A switch can be worked from its end or from its upper side. At each place a hub turns in the box's wall and joins the outside handle to a steel crank inside. The same hub serves both places, so 4,000 are needed a year.

- End: it turns in a 46.3 mm hole through 4.5 mm of steel, the outer 1.5 mm of which is painted sheet with a 47 mm hole. The crank behind must not rub on that steel.
- Upper side: a 46.5 mm hole in 1.5 mm sheet, where the hub is carried by its crank.
- Two steel sleeves, 8.7 mm across, pass through it opposite each other on a 32 mm circle, with M6 screws inside. Crank and outer parts are clamped 9 mm apart.
- Two more M6 screws, for a lever, go midway between them on the same circle.
- Torque 17 N m, through 120 degrees.
- IP40: no 1 mm wire may enter round it. Greased, indoors.

Glass-filled nylon runs well on greased steel, and at 4,000 a year a mould pays. Nylon creeps under a tight screw, though, so two 8.9 mm holes let the steel sleeves through to take the clamping. If the hub had to pass on all the torque, each sleeve would press with 17 / (2 x 0.016) = 530 N, or 7 MPa over 8.7 x 9 mm.

The spigot is 45.8 mm at its tip and 6 mm long. Even pushed to one side of the 46.5 mm hole it leaves only about 0.6 mm, too little for a 1 mm wire. At the end wall it stands 0.7 mm through the steel, which keeps the crank off it.

A 66 mm rim covers the hole. A ring 52 mm across lifts that rim 0.8 mm, so it does not scrape the paint.

Rim and spigot walls are both about 3 mm, because the spigot is cored out and leaves four 13 mm bosses round the screw holes. Even walls limit sink and warping, and 1 degree of draft frees the part.

The lever's two screws need a thread in the hub itself: the crank behind shuts their holes, so plain 6.2 mm ones would give neither thread nor room for a nut. These two holes are therefore 8 mm, for M6 brass inserts 8 mm long, set hot and flush with the outer face. That leaves 2.5 mm of wall in the 13 mm bosses, and 1 mm of depth behind each insert for the nylon it pushes ahead. What is screwed on bears on the brass, so tightening does not draw the inserts out. If they had to pass on all the torque, each would press with the same 530 N, or about 8 MPa over 8 x 8 mm. The screws may reach no more than 8 mm into the hub, or they push against that nylon and, from 9 mm, against the crank.

CAD program (OpenSCAD, mm):

```openscad
// Hub. Keyed by two steel standoffs or sleeves, which also take the clamping of its screws.

$fn = 192;
eps = 0.01;

DRAFT = 1;

HUB_D = 66;
HUB_T = 3;
HUB_LIFT = 0.8;
HUB_FILLET = 0.8;
SPIGOT_D = 46;
SPIGOT = 6;
HUB_PCR = 16;
HUB_HOLES = [for (k = [0:3]) polar(HUB_PCR, 45 + 90 * k)];
HUB_SCREWS = [HUB_HOLES[0], HUB_HOLES[2]];
STANDOFF_D = 8.7;
INSERT_HOLE = 8;  // for M6 brass inserts, 8 long, set hot and flush with the outer face

function polar(r, angle, about = [0, 0]) = about + r * [cos(angle), sin(angle)];

module bore(points, d, z0, z1) {
    for (p = points)
        translate([p.x, p.y, z0 - eps])
            cylinder(d = d, h = z1 - z0 + 2 * eps);
}

// Drafted posts, d across at the tip.
module boss(points, d, root, tip) {
    h = abs(tip - root);
    r_root = d / 2 + h * tan(DRAFT);
    for (p = points)
        translate([p.x, p.y, min(root, tip)])
            cylinder(h = h,
                     r1 = tip > root ? r_root : d / 2,
                     r2 = tip > root ? d / 2 : r_root);
}

// Drafted disc with its top edge rounded.
module disc(d, t, r) {
    centre = [d / 2 - r * (1 - sin(DRAFT)) / cos(DRAFT), t - r];
    steps = 16;
    rotate_extrude()
        polygon(concat(
            [[0, 0], [d / 2 + t * tan(DRAFT), 0]],
            [for (i = [0:steps]) polar(r, DRAFT + (90 - DRAFT) * i / steps, centre)],
            [[0, t]]
        ));
}

difference() {
    union() {
        difference() {
            union() {
                disc(HUB_D, HUB_T, HUB_FILLET);
                boss([[0, 0]], SPIGOT_D + 6, 0, -HUB_LIFT);  // thrust ring and cored spigot
                boss([[0, 0]], SPIGOT_D - 0.2, 0, -SPIGOT);
            }
            boss([[0, 0]], SPIGOT_D - 6, -SPIGOT - eps, 0);
        }
        boss(HUB_HOLES, 13, 0, -SPIGOT);
    }
    bore(HUB_SCREWS, STANDOFF_D + 0.2, -SPIGOT, HUB_T);
    bore([HUB_HOLES[1], HUB_HOLES[3]], INSERT_HOLE, -SPIGOT, HUB_T);  // for the lever's screws, shut from behind by the crank
}
```
